Please design the cover that keeps chips and coolant out of a saw's hinge bearings. There are two bearings to a machine, so 4,000 covers a year.

Each taper roller bearing sits in a 55 mm bore of a fixed arm. Take the outer face of its inner ring as zero; the ring is 42 mm in diameter there, and the rollers lie behind that face. The arm's bore ends 2 mm further out. At 4 mm comes the part that clamps the stack: the bow's face at one bearing, a locknut of 45 mm diameter at the other. The cover passes this clamping force on to the inner ring. It turns with the ring and the 30 mm shaft through 42°, while the arm stands still.

If someone drags the machine sideways by its bow, 154 kg x 9.81 = 1,511 N goes through the cover along the shaft.

Cover and spacer are one turned ring, 4 mm thick, because the clamping force has to cross the same 4 mm that need sealing. Free-cutting steel suits a part that is turned, bored and parted off the bar 4,000 times a year. It is blackened.

The side toward the bearing has a step of 41 mm diameter, 1 mm high. It bears only on the 42 mm inner ring and holds the wide disc away from the rollers. Its area is π/4 x (41² - 30.1²) = 609 mm², so 1,511 N makes 2.5 N/mm² and no hardening is needed.

The disc is 54.4 mm across and enters the arm's bore by 1 mm. That leaves a ring-shaped gap of 0.3 mm: narrow enough to keep chips out, and free of rubbing as the bow swings. Coolant would run through an open gap of 0.3 mm, and the ring alone would miss that half of its task, so grease fills the gap. Before the cover goes on, the bearing is packed with water-resistant grease, and the room round its inner ring is filled level with the end of the arm's bore. As the stack is clamped, the disc displaces π/4 x (54.4² - 42²) x 1 mm = 939 mm³ of grease. The gap holds only 52 mm³, so grease comes out all round and is left there as a bead. Coolant washes the bead away in time, so it is renewed from outside whenever the saw is greased. The 30.1 mm bore slips over the shaft and its thread.

CAD program (OpenSCAD, mm):

```openscad
// Dust cover. Fitted over a bearing packed with grease, which also fills the gap round the disc.

$fn = 96;

HINGE_D = 30;
HINGE_BORE = 55;

// [diameter, up to z]
DUST_COVER = [[41, 1], [HINGE_BORE - 0.6, 4]];
DUST_COVER_BORE = HINGE_D + 0.1;

// A shaft along z from start, in steps of [diameter, up to z].
module stepped(start, steps, bore) {
    ends = [start, for (s = steps) s[1]];
    rotate_extrude()
        polygon([
            [bore / 2, start],
            for (k = [0 : len(steps) - 1], z = [ends[k], ends[k + 1]]) [steps[k][0] / 2, z],
            [bore / 2, ends[len(steps)]]
        ]);
}

stepped(0, DUST_COVER, DUST_COVER_BORE);
```
